A robot's lift motor hangs shaft down and needs one piece that drives a belt and also lets a brake hold the shaft; 600 are needed a year. Measured down from the motor's face, the 8 mm shaft ends at 25 mm and has two flats at right angles, 0.5 mm deep; a 9 mm wide 3GT belt has its middle at 17.5 mm and runs 1 to 1 to a 36-tooth pulley without flanges; the brake's disc, with a 12 mm square hole, lies between 29 and 32 mm. The motor's 30 mm pilot reaches down 2.5 mm, the drive gives 0.8 N m at the peak, and the brake holds 1 N m.

One to one means 36 teeth, 33.6 mm over the tips, so the piece starts as 6061-T6 pulley bar. Hub and bore are turned in one chucking, then the lower stem.

The belt lies flat and its other pulley has no flanges, so this one must keep it from dropping. The toothed part is 11 mm high, and at each end a 28 mm step takes a separate flange. A lip rolled out to 29 mm holds the flange on.

Above the teeth an 18 mm hub ends 5 mm under the motor's face, clear of the pilot. Its 5 mm wall takes two M3 set screws at right angles, one for each flat. Below, the stem is milled to a 12 mm square that reaches 38 mm under the face, past the brake's disc. At its thinnest, 2 mm is left round the bore.

CAD program (CadQuery, mm):

```python
"""Lift pulley. Z points up from the lower end of the teeth, which lies 23 mm under the motor's face."""

import math
import cadquery as cq

FRAME_40 = dict(side=40, pilot=30, pilot_h=2.5, pcd=46, flange=5, shaft=8, reach=25, holes=(45, 225), cap=20)
LIFT_BELT = dict(big=36, small=36, teeth=114, width=9, z=241, angle=168)  # 44 N at the peak thrust; set to 30 N a span
BELT_PITCH = 3
PITCH_LINE = 0.381
GROOVE, GROOVE_RADII = [(1.1, 0), (0.9, 0.22), (0.6, 0.93)], (0.25, 1.52, 0.85)  # 3GT: half width and depth where its tip, flank and root arcs begin
LIFT_TEETH_H = 11
PULLEY_FLANGE_T = 1.2
PULLEY_STEP_D = 28
STAKE_D, STAKE_H = 29, 0.5  # the lip that is rolled over each flange
LIFT_HUB_D, LIFT_HUB_H, LIFT_SET_H, SQUARE, SQUARE_H = 18, 18, 15.2, 12, 15


def pitch_radius(belt, which):
    return belt[which] * BELT_PITCH / (2 * math.pi)


def tip_radius(belt, which):
    return pitch_radius(belt, which) - PITCH_LINE


def grooves(belt, which, z, height):
    """The 3GT grooves of a pulley; one lies on the x axis."""
    tip, (round_off, flank, root) = tip_radius(belt, which), GROOVE_RADII
    left = [(math.sqrt((tip - depth) ** 2 - half ** 2), half) for half, depth in GROOVE]
    corners = left + [(x, -y) for x, y in left[::-1]]
    groove = cq.Workplane("XY", origin=(0, 0, z)).moveTo(*corners[0])
    for corner, radius in zip(corners[1:], (round_off, -flank, -root, -flank, round_off)):
        groove = groove.radiusArc(corner, radius)
    groove = groove.lineTo(tip + 0.5, corners[-1][1]).lineTo(tip + 0.5, corners[0][1]).close().extrude(height)
    return cq.Workplane("XY").polarArray(0, 0, 360, belt[which]).eachpoint(lambda loc: groove.val().moved(loc))


LIFT_TIP = tip_radius(LIFT_BELT, "big")
STEP_R, STAKE_STOCK, SQUARE_R, SQUARE_END = PULLEY_STEP_D / 2 - 0.02, 0.06, 8, -2.5


def flange_step(z, way, hub, staked):
    """The corners of a flange's seat, from the teeth at z to the hub: as turned, or with its end rolled over the flange."""
    lip, end = z + way * PULLEY_FLANGE_T, z + way * (PULLEY_FLANGE_T + STAKE_H)
    if staked:
        return [(LIFT_TIP, z), (STEP_R, z), (STEP_R, lip), (STAKE_D / 2, lip), (STAKE_D / 2, end), (hub, end)]
    return [(LIFT_TIP, z), (STEP_R, z), (STEP_R, end + way * STAKE_STOCK), (hub, end + way * STAKE_STOCK)]


def lift_hub_side(staked=False):
    return flange_step(LIFT_TEETH_H, 1, LIFT_HUB_D / 2, staked) + [(LIFT_HUB_D / 2, LIFT_HUB_H - 0.3), (LIFT_HUB_D / 2 - 0.3, LIFT_HUB_H)]


def lift_square_side(staked=False):
    return [(SQUARE_R - 1, -SQUARE_H), (SQUARE_R, 1 - SQUARE_H)] + flange_step(0, -1, SQUARE_R, staked)[::-1]


staked = True

bore = FRAME_40["shaft"] / 2
pulley = (
    cq.Workplane("XZ")
    .polyline(lift_square_side(staked) + lift_hub_side(staked) + [(bore, LIFT_HUB_H), (bore, -SQUARE_H)])
    .close()
    .revolve(360, (0, 0, 0), (0, 1, 0))
)
pulley = pulley.cut(grooves(LIFT_BELT, "small", 0, LIFT_TEETH_H))

# the square drives the brake's disc
around_square = (
    cq.Workplane("XY", origin=(0, 0, -SQUARE_H))
    .circle(SQUARE_R + 1)
    .rect(SQUARE, SQUARE)
    .extrude(SQUARE_H + SQUARE_END)
)
pulley = pulley.cut(around_square)

for plane in ("YZ", "ZX"):
    set_screw = (
        cq.Workplane(plane, origin=(0, 0, LIFT_SET_H))
        .workplane(offset=LIFT_HUB_D / 2)
        .circle(1.5)
        .extrude(-6.5)
    )
    pulley = pulley.cut(set_screw)

result = pulley
```
